- Job: the outer cheek of a left hip joint on a leg exoskeleton. It holds the outer end of the axle and helps to end the thigh's swing.
- Datum: the hip axis, and the outer face of the inner bracket (plane 0, outward positive).
- Bracket: contact face 40 mm wide, from 44 to 80 mm above the axis. M5 threads at 53 and 71 mm; an 8.3 mm locating hole, 3 deep, at 62 mm.
- Axle bearing: 8 x 16 x 5, from 0 to 5. A 10 mm washer and an M5 screw turn with the axle outside it and are fitted from outside.
- Thigh tongue: 62 mm across, turning 0.5 mm inside plane 0. Its 6 mm stop pin, 30 mm below the axis, stands 3.5 mm past plane 0. The thigh's body, 54 mm wide, starts 42 mm below the axis, reaches 29 mm past plane 0 and swings with the tongue.
- Swing: must end at 110 degrees forward and 20 back.
- Load: 125 N across the axis, shared with a second bearing. Indoors.
- 5 a year.

The cheek needs one precise bore and otherwise only flat and curved walls. Five a year pay for no mould, so it is powder-printed in PA12 and the bearing seat is then milled.

The plate is 7 mm thick. The seat is 15.96 mm across and 5 deep, so it grips the bearing. Behind it the bore steps to 13.5 mm and then 10.8, which leaves a shoulder under the outer ring only and lets the 10 mm washer turn freely. Even with all 125 N on this bearing, the seat sees 125 / (16 x 5) = 1.6 MPa.

The stop pin runs in an arc groove 6.6 mm wide and 4 deep, whose ends set the two limits. A floor of 3 mm remains under it. The disc's 76 mm diameter leaves 4.7 mm of rim outside the groove, and a gap of 4 mm to the thigh's body.

A 40 mm stem rises to the bracket. Its 8 mm pilot locates the disc, and two 5.5 mm holes take the screws.

The part in build123d (millimetres):

```python
"""Hip disc left. The hip axis is Z, outward; X points to the wearer's back and Y up. The brief's plane 0 is Z = 3 here."""

import functools
import math
from build123d import *

HIP_BACK, HIP_FORWARD = 20, 110
PLAY = 0.3
LEAD_IN = 0.5
PRINT_PRESS = 0.04
CLEAR = {2: 2.4, 2.5: 2.9, 3: 3.4, 4: 4.5, 5: 5.5}  # clearance holes
DISC_D, DISC_T = 76, 7
OUTER_DISC_Z = 3
STEM_W, STEM_BLOCK = 40, (44, 80)  # the stem's width, and from and to where it lies on the bracket
DISC_SCREWS = [(0, 53), (0, 71)]
HIP_BEARING = (8, 16, 5)  # 688
HIP_PIN_R = 30
HIP_PIN_D = 6
HIP_GROOVE = 4
DISC_HOLE_D = 10.8
AXIS = [(0, 0)]
UP = (Align.CENTER, Align.CENTER, Align.MIN)
OVER = Rot(180, 0, 0)


def post(d, z0, z1, spots=AXIS, mode=Mode.ADD):
    with Locations(*[(x, y, min(z0, z1)) for x, y in spots]):
        Cylinder(d / 2, abs(z1 - z0), align=UP, mode=mode)


def hole(d, z0, z1, spots=AXIS, lead=0):
    """A hole from z0 to z1, with a lead-in at z0."""
    post(d, z0, z1, spots, Mode.SUBTRACT)
    if lead:
        with Locations(*[Pos(x, y, z0) * (OVER if z1 < z0 else Pos()) for x, y in spots]):
            Cone(d / 2 + lead, d / 2, lead, align=UP, mode=Mode.SUBTRACT)


def both(size):
    return -size / 2, size / 2


def slab(face, z0, z1, mode=Mode.ADD, plane=Plane.XY):
    extrude(plane.offset(z0).location * face, amount=z1 - z0, dir=plane.z_dir, mode=mode)


def heading(a, b):
    """The way of the tangent from circle a to circle b; a positive radius is a left turn."""
    return math.atan2(b[1] - a[1], b[0] - a[0]) - math.asin((b[2] - a[2]) / math.hypot(b[0] - a[0], b[1] - a[1]))


def beside(circle, way, left=0):
    """Where a path round the circle heads that way, or a point to the left of it."""
    return circle[0] + (circle[2] - left) * math.sin(way), circle[1] - (circle[2] - left) * math.cos(way)


def wrapped(circles, laps=None):
    """The arcs (circle, way in, way out) of a path round the circles: closed, or open with its ends lapping so many degrees."""
    ways = [heading(a, b) for a, b in zip(circles, circles[1:])]
    first, last = [heading(circles[-1], circles[0])] * 2 if laps is None else (ways[0] - math.copysign(math.radians(laps[0]), circles[0][2]), ways[-1] + math.copysign(math.radians(laps[1]), circles[-1][2]))
    return [(c, a, a + (b - a) % math.copysign(2 * math.pi, c[2])) for c, a, b in zip(circles, [first] + ways, ways + [last])]


def joined(runs):
    """The face inside arcs (three points) and corners (one point), with straight lines between them."""
    edges = []
    for run, following in zip(runs, runs[1:] + runs[:1]):
        edges += [Edge.make_three_point_arc(*run)] if len(run) == 3 else []
        edges += [Edge.make_line(run[-1], following[0])] if math.dist(run[-1], following[0]) > 1e-6 else []
    face = Face(Wire(edges))
    return face if face.normal_at().Z > 0 else -face


def outline(circles):
    """The face inside a band laid counter-clockwise round circles (x, y, radius); radius 0 is a corner, a negative one a hollow."""
    return joined([[beside(c, way) for way in ((a, (a + b) / 2, b) if c[2] else (a,))] for c, a, b in wrapped(circles)])


def rounded(xs, ys, low, high=None):
    """A rectangle with the corner radius low at its lower edge and high at its upper."""
    high = high or low
    return outline([(xs[0] + low, ys[0] + low, low), (xs[1] - low, ys[0] + low, low), (xs[1] - high, ys[1] - high, high), (xs[0] + high, ys[1] - high, high)])


def arc_slot(r, start, end, width):
    with BuildSketch() as sketch:
        SlotArc(CenterArc((0, 0), r, start, end - start), width)
    return sketch.face()


def hip_disc_blank(z):
    with BuildPart() as disc:
        post(DISC_D, z, z + DISC_T)
        fillet(disc.edges().filter_by(GeomType.CIRCLE), 1.5)
    return disc.part


def bearing_seat(z, way):
    """For a 688 that goes in at z; the shoulder touches its outer ring only."""
    bore, outside, width = HIP_BEARING
    hole(outside - PRINT_PRESS, z, z + way * width, lead=LEAD_IN)
    hole(outside - 2.5, z, z + way * (width + 0.6))
    hole(DISC_HOLE_D, z, z + way * DISC_T)


def stop_groove(z, way):
    spare = math.degrees(PLAY / HIP_PIN_R)
    slab(arc_slot(HIP_PIN_R, -90 - HIP_FORWARD + spare, -90 + HIP_BACK - spare, HIP_PIN_D + 2 * PLAY), z, z + way * HIP_GROOVE, Mode.SUBTRACT)


@functools.cache
def make_hip_disc_left():
    """The outer cheek of the hip."""
    with BuildPart() as disc:
        add(hip_disc_blank(OUTER_DISC_Z))
        slab(rounded(both(STEM_W), (0, STEM_BLOCK[1]), 6), OUTER_DISC_Z, OUTER_DISC_Z + DISC_T)
        post(8, OUTER_DISC_Z - 2.5, OUTER_DISC_Z, [(0, sum(STEM_BLOCK) / 2)])  # pilot
        bearing_seat(OUTER_DISC_Z, 1)
        stop_groove(OUTER_DISC_Z, 1)
        hole(CLEAR[5], OUTER_DISC_Z, OUTER_DISC_Z + DISC_T, DISC_SCREWS)
    return disc.part


result = make_hip_disc_left()
```
